Inside the pump port of a small vacuum box, a moving valve member must open under slight suction, then close and hold back one atmosphere when the pump tube is removed. Taking the apex of the 90° seat cone as zero, the cone surrounds a 3.5 mm passage and opens to 6.2 mm; a fixed web stands from 9 to 11.5, with a 2 mm guide hole in its centre and a 7.2 mm bore in front of it. The seal is a 3 × 1.5 O-ring, and a spring of 2.9 mm bore and 3.2 mm outside, 5.1 mm long when free and 0.017 N/mm stiff, pushes from the web; travel should be 1.5 mm, no grease is allowed, solvent vapour passes, and 100 are made yearly.

With so weak a spring the member must be light and slide dry, and it must not swell in solvent. PEEK does all three and is easily turned from rod.

The nose is a 90° cone matching the seat, ending in a 4 mm lip. Behind it a groove of 3.1 mm root holds the O-ring with slight stretch. One atmosphere presses the ring on the seat with about 2.5 N. If it is squeezed further, the nose meets the cone and takes the load.

A 5.6 mm flange backs the ring and leaves 0.8 mm all round for gas. The spring stands on the flange's rear face at 4.75, centred by a 2.7 mm spigot. The spigot ends at 7.5, so it meets the web after 1.5 mm. From there a 1.92 mm stem runs to 12.5 and stays through the full guide even when the valve is shut.

The part in OpenSCAD (millimetres):

```openscad
// Poppet.

$fn = 96;

TAIL_X = 52.5;
BREAK = 0.2;
SOCKET_DEPTH = 18.5;
SHOULDER_X = TAIL_X - SOCKET_DEPTH;
PORT_FREE = 7.5;  // full thread left for a fitting's stud, ISO 16030
CONE_X = 15;
WEB_T = 2.5;
RETAINER_X = SHOULDER_X - PORT_FREE - WEB_T;
GUIDE_D = 2;
SEAT_CORD = 1.5;
LIFT = 1.5;
NOSE_D = 2;
LIP_D = 4;
ROOT_D = 3.1;
POPPET_D = 5.6;
SPIGOT_D = 2.7;
STEM_D = GUIDE_D - 0.08;
// along the poppet from its cone's apex
GROOVE_AT = 2.25;
BACK_AT = 4.75;
POPPET_END = 12.5;
STOP_AT = RETAINER_X - CONE_X - LIFT;

module poppet() {
    rotate_extrude()
        polygon([
            [0, NOSE_D / 2],
            [NOSE_D / 2, NOSE_D / 2],
            [LIP_D / 2, LIP_D / 2],
            [LIP_D / 2, GROOVE_AT],
            [ROOT_D / 2, GROOVE_AT],
            [ROOT_D / 2, GROOVE_AT + SEAT_CORD],
            [POPPET_D / 2, GROOVE_AT + SEAT_CORD],
            [POPPET_D / 2, BACK_AT],
            [SPIGOT_D / 2, BACK_AT],
            [SPIGOT_D / 2, STOP_AT],
            [STEM_D / 2, STOP_AT],
            [STEM_D / 2, POPPET_END - BREAK],
            [STEM_D / 2 - BREAK, POPPET_END],
            [0, POPPET_END]
        ]);
}

poppet();
```
